A feed pump's barrel, a 316L tube 63.5 mm outside, needs a foot to stand upright on the pump's cabinet, whose top here is a 1.2 mm sheet over a 10 mm plate. Measured from the barrel's axis, the plate has four M6 threads on an 82 mm circle and a 63 mm bore for the barrel's 62.9 mm spigot, and an emergency stop's 60 mm disc is centred 88 mm behind it on the sheet. With the outlet blocked, the product lifts the barrel with 1,870 N; the barrel must stand square, because a piston on a guided rod runs in it, and kitchen staff take it off for washing with a hex key, on 200 pumps a year.

The foot has to hold 1,870 N and keep the barrel square. It is a plain ring, turned from 316L hollow bar so that it can be welded to the 316L tube and washed with it. Its 63.6 mm bore slips over the tube with 0.1 mm of play. Welding pulls a ring out of flat, so the seat is ground afterwards, in one holding with the barrel's spigot.

Four 6.6 mm holes on the 82 mm circle take M6 cap screws. Their 10 mm heads stay 4 mm off the tube, which leaves room for the weld, and reach 92 mm across, so the ring is 96 mm wide with a 1 mm chamfer on top. That keeps it 10 mm from the stop's disc.

At 8 mm thick, with the load spread round the ring, it bends at 1,870 × 9.2 / (π × 63.6 × 8² / 6) = 8 N/mm².

CAD program (OpenSCAD, mm):

```openscad
// Barrel flange.

$fn = 192;

CORNERS = [[-1, -1], [1, -1], [-1, 1], [1, 1]];  // front left, front right, rear left, rear right
CLEAR = [[3, 3.4], [4, 4.5], [5, 5.5], [6, 6.6], [8, 9], [10, 11]];
EDGE = 0.3;  // chamfer on machined edges
BARREL_D = 63.5;
FOOT_D = 96;
FOOT_T = 8;
FOOT_BORE = BARREL_D + 0.1;
FOOT_CIRCLE = 82;
FOOT_THREAD = 6;
FOOT_HOLES = [for (c = CORNERS) c / norm(c) * FOOT_CIRCLE / 2];
TOP_EDGE = 1;  // chamfer on the upper outer rim
eps = 0.01;

module ring(d, inside, t) {
    rotate_extrude()
        polygon([
            [inside / 2 + EDGE, 0],
            [d / 2 - EDGE, 0],
            [d / 2, EDGE],
            [d / 2, t - TOP_EDGE],
            [d / 2 - TOP_EDGE, t],
            [inside / 2 + EDGE, t],
            [inside / 2, t - EDGE],
            [inside / 2, EDGE]
        ]);
}

module flange() {
    difference() {
        ring(FOOT_D, FOOT_BORE, FOOT_T);
        for (p = FOOT_HOLES)
            translate([p.x, p.y, -eps])
                cylinder(d = lookup(FOOT_THREAD, CLEAR), h = FOOT_T + 2 * eps);
    }
}

flange();
```
